A soft plastic feed tube hangs from a gantry down to a cage trough and needs something to keep its lower end in place. Heights are above the house floor; depths are from the front face of a steel tab on the gantry.

- Tab: upright, 40 mm wide, from 1,905 to 1,955 high. The part is fixed to its front.
- Tube: 45 mm outside. Its lower part is vertical, with the axis 145 mm behind the tab's face and 17 mm to the left of the tab's middle. It ends at 570.
- The tube is tied to the stay at a height of 660. Nothing should hang down to the tube's mouth.
- People and barrows knock it. The end must spring back from 180 mm.
- 600 a year.

The stay should give like a spring, so it is a thin round rod fixed only at the top. An 8 mm bar, bent cold at 30 mm radius, is cheap and has no edges to catch clothes.

From its end at 1,945 it runs straight down for 70 mm, which covers the weld on the tab. It then leans back at 15 degrees and drops vertically beside the tube. The step is 129 mm, which lays the rod against the tube's front, 40 degrees round to the right. It ends at 620, 50 mm above the tube's mouth and 40 mm below the tie.

The free length is 1,905 - 620 = 1,285 mm. The end can move σL²/(3Er) before the rod yields: 355 x 1,285² / (3 x 210,000 x 4) = about 230 mm. Plain S235 would give only 154 mm, so the bar is S355.

CAD program (build123d, mm):

```python
"""Second tier stay. The origin is the centre of its top end, 1,945 above the floor and 4 in front of the tab's face; Y runs back and Z up."""

from math import cos, radians, tan
from build123d import *

CHORD_TUBE = (40, 60, 2)
TRUSS_Z = 1900
FACE_Y = 270  # from the middle to each face's chords
CHORD_W, CHORD_H = CHORD_TUBE[:2]
FRONT_Y = -FACE_Y - CHORD_W / 2
DROP_D = 45
DROP_END_Z, TIER_STEP = 140, 430
DROP_SWING = 150
STAY_D, STAY_BEARING = 8, 40  # the rod lies this many degrees right of its tube's front
STAY_NECK, STAY_LEAN, STAY_SHORT, STAY_BEND_R = 70, 15, 50, 30
TAB_T = 5
STAY_TOP = TRUSS_Z + 45
STAY_DY = (DROP_D + STAY_D) / 2 * cos(radians(STAY_BEARING))
STAY_Y = FRONT_Y - TAB_T - STAY_D / 2


def stay_path(tier):
    back = -DROP_SWING - STAY_DY - STAY_Y
    return [(0, 0), (0, -STAY_NECK), (back, -STAY_NECK - back / tan(radians(STAY_LEAN))), (back, DROP_END_Z + tier * TIER_STEP + STAY_SHORT - STAY_TOP)]


points = stay_path(1)
radius = STAY_BEND_R
d = STAY_D
wall = None

with BuildPart() as part:
    with BuildLine(Plane.YZ) as path:
        FilletPolyline(*points, radius=radius)
    with BuildSketch():
        Circle(d / 2)
        if wall:
            Circle(d / 2 - wall, mode=Mode.SUBTRACT)
    sweep(path=path.line)

result = part.part
```
